- Door inside a waste bin that turns with a litter drum: clumps push it inward, a spring shuts it, and waste must stay in when the bin is upside down.
- Datum: hinge axis x, from the middle; y up along the bin's wall.
- The wall's inner face lies 4.4 mm from the hinge axis.
- Window to close: x = ±147, y = 9 to 95.5, corners R5.
- Bin's sides: x = ±160 at the hinge.
- Two 3 mm pins, up to 3.35 mm across, reach inward from the sides to x = ±147.5.
- Torsion spring at the right end: coil 6.6 mm inside, from x = 139 to about 158; 34 N mm when shut.
- Swing: 70°.
- Load: 3 kg of waste lying on it when shut.
- Urine, litter dust. 40,000 a year.

The spring sets the weight. A PP blade of 304 x 99.5 x 1.6 mm with its bead weighs about 48 g, and 0.47 N x 49 mm = 23 N mm. The spring's 34 N mm still shuts it in the worst position.

Shut, the blade is carried all round the window. 29 N over 294 x 86.5 mm gives 0.0011 MPa, and 0.75 x 0.0011 x 86.5² / 1.6² = 2.4 MPa, which is little for PP.

A bead 1.4 mm wide stands toward the wall and meets it on a narrow line, where dirt matters less than under a flat face. The blade ends 8 mm short of the bin's sides.

Two knuckles of 6 mm carry 3.6 mm bores, closed at their inner ends, which turn freely on the pins. The spring's coil slips over the right one, and a notch in the blade makes room for it. Slides core the knuckles in the mould.

CAD program (build123d, mm):

```python
"""Bin flap. Its hinge on x, its blade along y; 8 mm clear of the bin's sides."""

from build123d import *

DRAFT = 0.7
PIN_HOLE = 3.6
BIN_WINDOW = (147, 112.5, 199)  # half width, from, to
DOOR_Z = 103.5
DOOR_BEAD = 4.4
DOOR_X = 152
DOOR_L = 99.5
DOOR_T = 1.6
KNUCKLE = 6
KNUCKLE_X = (131, 159)
COIL_D = 7.4
COIL_X = 139


def pin(d, start, end):
    return Solid.make_cylinder(d / 2, abs(end - start), Plane((0, 0, start), (1, 0, 0), (0, 0, end - start)))


def window_outline(window, grow=0):
    half, low, high = window
    with BuildSketch() as outline:
        with Locations((0, (low + high) / 2)):
            RectangleRounded(2 * (half + grow), high - low + 2 * grow, 5 + grow)
    return outline.sketch


with BuildPart() as flap:
    with BuildSketch():
        Rectangle(2 * DOOR_X, DOOR_L, align=(Align.CENTER, Align.MIN))
        fillet(vertices().sort_by(Axis.Y)[-2:], 6)
        with Locations((DOOR_X, 0)):  # notch for the spring's coil
            Rectangle(2 * (DOOR_X - COIL_X + 1), COIL_D + 2.6, mode=Mode.SUBTRACT)
    extrude(amount=DOOR_T / 2, both=True)
    add([Plane.YZ * pin(KNUCKLE, *(side * x for x in KNUCKLE_X)) for side in (-1, 1)])
    add([Plane.YZ * pin(PIN_HOLE, side * (KNUCKLE_X[0] + 2), side * KNUCKLE_X[1]) for side in (-1, 1)], mode=Mode.SUBTRACT)
    # a bead that shuts on the bin's wall, all round the window
    with BuildSketch(Plane.XY.offset(DOOR_T / 2)):
        with Locations((0, -DOOR_Z)):
            add(window_outline(BIN_WINDOW, 3))
            add(window_outline(BIN_WINDOW, 1.6), mode=Mode.SUBTRACT)
    extrude(amount=DOOR_BEAD - DOOR_T / 2, taper=DRAFT)

result = flap.part
```
